Design the foot for a laboratory shaker that must neither wander nor shake its bench.
- Four feet carry 21.5 kg, loaded, on a smooth bench top.
- Each screws into an M8 thread through a 10 mm steel base, whose underside is 18 mm above the bench.
- At 2,500 rpm up to 380 N of imbalance turns with the drive. The machine's own mass should absorb it, moving about 0.26 mm, so the feet must be soft sideways.
- On the way up to speed the machine sways and rocks, and may pull a foot upwards with an estimated 60 N.
- Water and 70% ethanol get on it.
- 4,800 a year.

Two demands shape it: soft enough to let the machine move, yet able to hold the bench. A suction cup in soft NBR, about 40 Shore A, does both. It is moulded round an M8 x 12 hexagon bolt, which leaves 9 mm of thread for the base.

The cup is 50 mm across and hollowed 4 mm at the middle, and it touches the bench on a lip 3 mm wide. The hollow is 44 mm across, 1,520 mm², so 60 N of pull needs a pressure drop of 0.04 MPa, under half an atmosphere.

The neck is 24 mm across, which leaves about 4.5 mm of rubber round the corners of the bolt's head. From the neck the cup thins to 1.5 mm at the rim, so the edge can follow the bench.

I estimate 30 N/mm sideways, which makes about 30 N on the bench from all four at 0.26 mm. Stiffness and grip both need a test.

The part in build123d (millimetres):

```python
"""Foot. About the bearing face of its bolt's head."""

from build123d import *

SKIRT_Z = 28
BASE_T = 10
BASE_Z = SKIRT_Z - BASE_T
FOOT_D = 50
FOOT_NECK = 24
FOOT_BOLT_Z = 15
DOWN = (Align.CENTER, Align.CENTER, Align.MAX)


def make_foot_bolt():
    with BuildPart() as bolt:
        with BuildSketch():
            RegularPolygon(13 / 2, 6, major_radius=False)
        extrude(amount=5.3)
        Cylinder(8 / 2, 12, align=DOWN)
    return bolt.part


neck, rim = FOOT_NECK / 2, FOOT_D / 2
with BuildPart() as foot:
    with BuildSketch(Plane.XZ.shift_origin((0, 0, -FOOT_BOLT_Z))):
        with BuildLine():
            Polyline((0, 4), (0, BASE_Z), (neck, BASE_Z), (neck, 8.5))
            RadiusArc((neck, 8.5), (rim, 1.5), 40)
            Polyline((rim, 1.5), (rim, 0), (rim - 3, 0))
            RadiusArc((rim - 3, 0), (6, 4), -45)
            Line((6, 4), (0, 4))
        make_face()
    revolve(axis=Axis.Z)
    add(make_foot_bolt(), rotation=(180, 0, 0), mode=Mode.SUBTRACT)

result = foot.part
```
